Tennis balls drop one at a time through a hole in a ball machine's feeder floor and must roll forward onto a tilting chute. Design what catches them. Datum: court level on the centre line; (x, y rearward, z up).

- Feeder floor: underside at z 357, with a 76 mm hole at (37, 164). M4 screws come down through it at (−12, 171), (−12, 190) and (86, 132).
- Balls: 65.4 to 68.6 across, 58 g.
- Chute: its tail is highest at y 98, z 274. It swings down from there and reaches back to y 108 on the way.
- Battery: top at z 204, from y 112 to 189. No ball may come to rest on it.
- Feed gearbox: under the floor, 15 deep, 60 across, centred at (−23, 97), with a round end 38 across at (0, 105).
- The part hangs from the floor alone. 2,000 a year.

A ball weighs 58 g, so stiffness and shape matter more than strength. I fold the guide from one blank of 1.5 mm 5052; a gooseneck punch closes the channel.

The floor slopes forward at 12° and ends in a lip at y 127, z 278, which is 4 above the chute's tail at its highest. The tail swings past about 16 ahead of the apron under the lip. The cheeks reach forward to y 110, but there they start at z 288, 14 above the tail. So the lip is above the chute at every tilt, and the chute never touches the guide. Between the cheeks there is 75, over 6 more than the largest ball. A nearly upright flap at the rear keeps the ball from leaving backward.

The lip lies over the battery, so an apron hangs 55 down from it and closes the way back. It ends about 16 above the battery.

The cheeks reach up to the feeder floor and turn outward in tabs with holes for self-clinching M4 nuts, so the screws go in from above. The cheek beside the gearbox has its front corner cut away.

The gearbox also sets the floor's height. If the largest ball rolls against that cheek, it passes the lower edge of the gearbox's round end near the lip, and clears it by 1. With the floor 2 higher, and the lip at z 280, the ball would meet that edge by 0.7 and could stick there.

The part in CadQuery (millimetres):

```python
"""Ball guide. A sloping floor, x up the slope, with a rear flap and two cheeks that hang it under the drop hole. An apron under its lip keeps the ball off the battery.
The origin is on the floor's underside at the lip, at (37, 127.3, 276.5) from the brief's datum; y points to the brief's -x, and z is square to the floor."""

from math import cos, radians, sin
import cadquery as cq

SHEET = 1.5
CLINCH = {4: (5.4, 7.9, 2), 6: (8.7, 11, 4)}  # self-clinching nuts: hole, body, height
THROW_X = 37
CASE_WALL = 3
BOWL_FLOOR = 360
DROP_Y, DROP_D = 164, 76
GUIDE_LIP, GUIDE_SLOPE, GUIDE_LONG, GUIDE_WIDE, GUIDE_APRON = (127, 278), 12, 71, 75, 55   # its lip lies over the chute's tail at every elevation, and low enough for the largest ball to pass the gearbox
GUIDE_SCREWS = [(-12, 171), (-12, 190), (86, 132)]


def polar(r, angle):
    return r * cos(radians(angle)), r * sin(radians(angle))


def fold(plane, a, b, angle, thick, radius=None):
    """A bend along the edge a to b of a sheet that lies on plane, to its right. Gives the bend and the plane of the flange: x along the edge, y outward."""
    a, b = plane.toWorldCoords(a), plane.toWorldCoords(b)
    along, up, radius = (b - a).normalized(), plane.zDir, radius or thick
    right = along.cross(up)
    hinge = thick + radius if angle > 0 else -radius  # height over the plane
    bend = (
        cq.Workplane(cq.Plane(a, along, right))
        .rect((b - a).Length, thick, centered=False)
        .revolve(abs(angle), (0, hinge), (1 if angle > 0 else -1, hinge))
    )
    turned = up * cos(radians(angle)) + right * sin(radians(angle))
    return bend, cq.Plane(a + (up - turned) * hinge, along, turned)


def flange(plane, a, b, angle, thick, wide, r=2):
    """A bend and a plain flange with rounded corners."""
    bend, side = fold(plane, a, b, angle, thick)
    long = (cq.Vector(*b) - cq.Vector(*a)).Length
    plate = (
        cq.Workplane(side)
        .lineTo(long, 0)
        .lineTo(long, wide - r)
        .tangentArcPoint((-r, r))
        .lineTo(r, wide)
        .tangentArcPoint((-r, -r))
        .close()
        .extrude(thick)
    )
    return bend.union(plate)


def sloping(x, y, z, slope):
    """A plane that rises to the rear; its x runs up the slope."""
    return cq.Plane((x, y, z), (0, *polar(1, slope)), (0, *polar(1, slope + 90)))


def own(place, x, y, z):
    """A point of the machine in the frame of a placed piece."""
    return place.toLocalCoords(cq.Vector(x, y, z))


GUIDE_AT = cq.Workplane(sloping(THROW_X, *GUIDE_LIP, GUIDE_SLOPE)).workplane(offset=-SHEET).plane

half, top = GUIDE_WIDE / 2 - SHEET, BOWL_FLOOR - CASE_WALL - 2 * SHEET
floor = cq.Plane.XY()
guide = (
    cq.Workplane(floor)
    .box(GUIDE_LONG, 2 * half, SHEET, centered=(False, True, False))
    .union(flange(floor, (GUIDE_LONG, half - 2), (GUIDE_LONG, 2 - half), 85 - GUIDE_SLOPE, SHEET, 52))
    .union(flange(floor, (0, 2 - half), (0, half - 2), GUIDE_SLOPE - 90, SHEET, GUIDE_APRON))
)

lip, chin, back = GUIDE_LIP[0] - 17, GUIDE_LIP[1] + 10, DROP_Y + DROP_D / 2 - 3
for s, above, tab in (
    (1, [(lip, chin), (lip, top - 34), (162, top), (back, top)], (164, back - 2)),
    (-1, [(lip, chin), (lip, top), (back, top)], (lip + 8, 146)),
):
    a, b = [(2, s * half), (GUIDE_LONG - 2, s * half)][::s]
    bend, cheek = fold(floor, a, b, 90, SHEET)

    def flat(y, z):
        """A point of the machine on the cheek."""
        return cheek.toLocalCoords(own(GUIDE_AT, THROW_X, y, z)).toTuple()[:2]

    root = [(0, 0), (GUIDE_LONG - 4, 0)][::s]
    wall = (
        cq.Workplane(cheek)
        .polyline([root[1], root[0], *(flat(*p) for p in above)])
        .close()
        .extrude(SHEET)
    )
    a, b = [flat(y, top) for y in tab][::s]
    guide = guide.union(bend).union(wall).union(flange(cheek, a, b, -90, SHEET, 17))

# the tabs lie level in the machine
level = cq.Plane(
    own(GUIDE_AT, 0, 0, top + SHEET),
    (0, -1, 0),
    (sin(radians(GUIDE_SLOPE)), 0, cos(radians(GUIDE_SLOPE))),
)
holes = cq.Workplane(level).pushPoints(GUIDE_SCREWS).circle(CLINCH[4][0] / 2).extrude(6, both=True)

result = guide.cut(holes)
```
